Two of a quadcopter's four motors need this mount, so ten a year. It joins the motor to its arm and to a rod that crosses below.

Datum: the point on the arm's axis under the motor's axis, x outward along the arm, z up.

- Arm: carbon tube, 5 mm outside, along x, running through.
- Rod: solid carbon, 3 mm, axis at z = -4.7, turned 45° anticlockwise from the arm seen from above, running through. It must not shift during assembly or in flight.
- Motor: 14 mm across, face at z = 5.5. Four M2 tapped holes lie 90° apart on a 9 mm circle, and the motor may be turned to any angle. Screws may enter 2.5 mm at most, or they near the windings. The shaft's tail stands 0.4 mm below the face.

The motor lifts up to 1.23 N and reacts 9.5 mN m. It runs 45 K above air of up to 35 °C.

At 80 °C PETG would soften, so the mount is ASA. It is printed solid on the motor's face, which comes out flat, and the bores are drilled parallel to that face.

A 16 mm disc carries the motor. An 18 mm collar holds the arm and a 16 mm sleeve the rod, both bored 0.1 mm over size for epoxy. Only 0.6 mm of plastic separates the two bores.

Arm and rod block most screw positions. With the motor turned so that one pair of holes lies at 105° to the arm, two screws pass between them; the arm covers the other pair. Their seats lie at z = -4. An M2 × 12 screw with a 0.3 mm washer then crosses 9.5 mm of plastic and enters the motor by 2.2 mm. Notches in the sleeve let the washers pass the rod with 0.15 mm to spare, so the bores must be drilled in a jig.

A side boss takes a small screw that steadies the rod while the epoxy sets. A recess 1.2 mm deep clears the shaft.

The model, in CadQuery:

```python
"""Left motor mount. The arm runs outward along x through the origin; the cross rod passes under it."""

import math
import cadquery as cq

ARM_D = 5
ROD_D = 3
ROD_DROP = 4.7
BORE_PLAY = 0.1  # room for the epoxy round tube and rod in their drilled bores
LEAD_IN = 0.4
M2_PILOT = 1.7
M2_CLEAR = 2.2
MOUNT_D, MOUNT_UP, MOUNT_DOWN = 16, 5.5, 2.5
COLLAR_D, COLLAR_L = 7.6, 18
SLEEVE_D, SLEEVE_L, ROD_ANGLE = 5.6, 16, 45
MOTOR_SCREW_ANGLE = 105  # between arm and rod, which cover the motor's other two holes
SEAT_W, SEAT_DROP = 5.4, 4  # pad under the motor screws' washers
HEAD_ROOM, SLEEVE_SPINE = 4.8, 2  # a notch in each side of the sleeve lets a washer pass the rod
SHAFT_ROOM_D, SHAFT_ROOM_H = 4.5, 1.2
CLAMP_AT, CLAMP_BOSS_W, CLAMP_BOSS_L = 2.8, 4.2, 5.8
MOTOR_PCD = 9


def polar(r, angle, z=0):
    return cq.Vector(r * math.cos(math.radians(angle)), r * math.sin(math.radians(angle)), z)


def rod_clamp(hand):
    """Plane on the rod's axis in a motor mount, facing along the clamp screw."""
    return cq.Plane(
        origin=polar(-CLAMP_AT, hand * ROD_ANGLE, -ROD_DROP),
        xDir=(0, 0, 1),
        normal=polar(1, hand * (ROD_ANGLE + 90)),
    )


arm = cq.Plane.named("YZ")
rod = cq.Plane(origin=(0, 0, -ROD_DROP), xDir=(0, 0, 1), normal=polar(1, ROD_ANGLE))

collar = cq.Workplane(arm).circle(COLLAR_D / 2).extrude(COLLAR_L / 2, both=True)
sleeve = cq.Workplane(rod).circle(SLEEVE_D / 2).extrude(SLEEVE_L / 2, both=True)
clamp_boss = (
    cq.Workplane(rod_clamp(1))
    .center(-CLAMP_BOSS_W / 2, 0)
    .rect(CLAMP_BOSS_W / 2 + ROD_DROP, CLAMP_BOSS_W, centered=(False, True))
    .extrude(CLAMP_BOSS_L)
)
seat = cq.Workplane("XY").slot2D(MOTOR_PCD + SEAT_W, SEAT_W, MOTOR_SCREW_ANGLE).extrude(-SEAT_DROP)

notch_x = polar(MOTOR_PCD / 2, MOTOR_SCREW_ANGLE - ROD_ANGLE).x
notch_y = (SLEEVE_SPINE + SLEEVE_D) / 2
notches = (
    cq.Workplane("XY", origin=(0, 0, -SEAT_DROP))
    .transformed(rotate=(0, 0, ROD_ANGLE))
    .pushPoints([(notch_x, notch_y), (-notch_x, -notch_y)])
    .rect(HEAD_ROOM, SLEEVE_D)
    .extrude(-SLEEVE_D)
)

clamp_pilot = cq.Workplane(rod_clamp(1)).circle(M2_PILOT / 2).extrude(CLAMP_BOSS_L)
motor_holes = (
    cq.Workplane("XY")
    .polarArray(MOTOR_PCD / 2, MOTOR_SCREW_ANGLE, 360, 2)
    .circle(M2_CLEAR / 2)
    .extrude(MOUNT_D, both=True)
)
shaft_room = cq.Workplane("XY", origin=(0, 0, MOUNT_UP)).circle(SHAFT_ROOM_D / 2).extrude(-SHAFT_ROOM_H)

mount = (
    cq.Workplane("XY", origin=(0, 0, -MOUNT_DOWN))
    .circle(MOUNT_D / 2)
    .extrude(MOUNT_UP + MOUNT_DOWN)
    .union(collar)
    .union(sleeve)
    .union(clamp_boss)
    .union(seat)
    .cut(notches)
    .cut(clamp_pilot)
    .cut(motor_holes)
    .cut(shaft_room)
)

for mouth, length, d in ((arm, COLLAR_L, ARM_D), (rod, SLEEVE_L, ROD_D)):
    r = (d + BORE_PLAY) / 2
    mount = mount.cut(cq.Workplane(mouth).circle(r).extrude(length, both=True))
    for side in (1, -1):
        outward = mouth.zDir * side
        end = mouth.origin + outward * (length / 2)
        mount = mount.cut(cq.Workplane(obj=cq.Solid.makeCone(r + LEAD_IN, r, LEAD_IN, pnt=end, dir=outward * -1)))

result = mount
```
